Four aluminium posts of a robot's body end under the 3 mm plastic floor of its lid, and this piece lies on that floor to tie them together; 2,000 are needed a year. From the floor's middle, with y toward the back, M5 screws go down into the posts at x = ±177 for y = −170, −75 and 176, and at x = ±126, y = 227. The floor is flat from y = −179.5 to 236 and 400 mm wide, with rear corners of about 60 mm radius; wells of 17 mm at x = ±146, y = −140 and 165 and a lamp between them rise through it, as does a cable collar of 21.6 mm at x = 60, y = 215. Someone may push the lid sideways with 80 N.

Eight screw heads on bare plastic would sink in with time, and the post heads could shift against each other. One flat ring of metal cures both: it spreads the clamping force, and it holds the four posts in a fixed pattern.

I cut it from 2 mm 5052 by laser, with no bends and no finish. It measures 372 × 412 mm, with rear corners of 52 mm to stay inside the lid's.

A window of 320 × 352 mm clears wells and lamp; the wells reach x = 154.5 against its edge at 160. That leaves strips 26 mm wide at the sides, 22 in front and 38 at the back, where the rearmost screws and the cable pass.

The screw holes are 5.5 mm. The cable hole is 22 mm and fits round the collar. Shared by eight screws, the 80 N push is 10 N each. What matters is stiffness in the ring's plane: it grows in step with the thickness but with the cube of the strips' width, so wide strips do more than thick sheet.

CAD program (FreeCAD, mm):

```python
"""Top frame."""

import FreeCAD as App
import Part
from FreeCAD import Vector

CLEAR = {3: 3.4, 4: 4.5, 5: 5.5, 6: 6.6}  # clearance holes by thread
JAMB_Y = -180
POST_X = 172
POST_T = 4
POST_FACE = POST_X + POST_T
POST_FRONT = -175
POST_REAR = -70
PORT_D = 10
FRONT_PORTS = [(POST_X + PORT_D / 2, POST_FRONT + PORT_D / 2), (POST_X + PORT_D / 2, POST_REAR - PORT_D / 2)]
CORNER_Y = 226
CORNER_LEG = 55
CORNER_PORTS = [(PORT_D / 2 - POST_T, PORT_D / 2 - CORNER_LEG), (PORT_D / 2 - CORNER_LEG, PORT_D / 2 - POST_T)]
PORTS = [(s * x, y) for s in (1, -1) for x, y in FRONT_PORTS + [(POST_FACE + u, CORNER_Y + v) for u, v in CORNER_PORTS]]
SHEET_T = 2
HARNESS_AT, HARNESS_HOLE = (60, 215), 18
TOP_FRAME_SIZE, TOP_FRAME_WINDOW = (372, 234, 52), (320, -156, 196)


def span(u0, u1, v0, v1):
    return Part.makeBox(u1 - u0, v1 - v0, SHEET_T, Vector(u0, v0, 0))


def uprights(shape, y):
    """Vertical edges at y."""
    return [e for e in shape.Edges if e.BoundBox.ZLength > SHEET_T / 2 and abs(e.CenterOfMass.y - y) < 0.01]


def holes(d, at=((0, 0),), depth=20):
    """Holes to so far on both sides of the plane."""
    return [Part.makeCylinder(d / 2, 2 * depth, Vector(x, y, -depth)) for x, y in at]


w, back, r = TOP_FRAME_SIZE
half, y0, y1 = TOP_FRAME_WINDOW[0] / 2, *TOP_FRAME_WINDOW[1:]
front = JAMB_Y + 2

frame = span(-w / 2, w / 2, front, back)
frame = frame.makeFillet(r, uprights(frame, back))
frame = frame.makeFillet(4, uprights(frame, front))

window = span(-half, half, y0, y1)
window = window.makeFillet(10, uprights(window, y0) + uprights(window, y1))
frame = frame.cut(window)
frame = frame.cut(holes(CLEAR[5], PORTS) + holes(HARNESS_HOLE + 4, [HARNESS_AT]))

result = frame
Part.show(result)
```
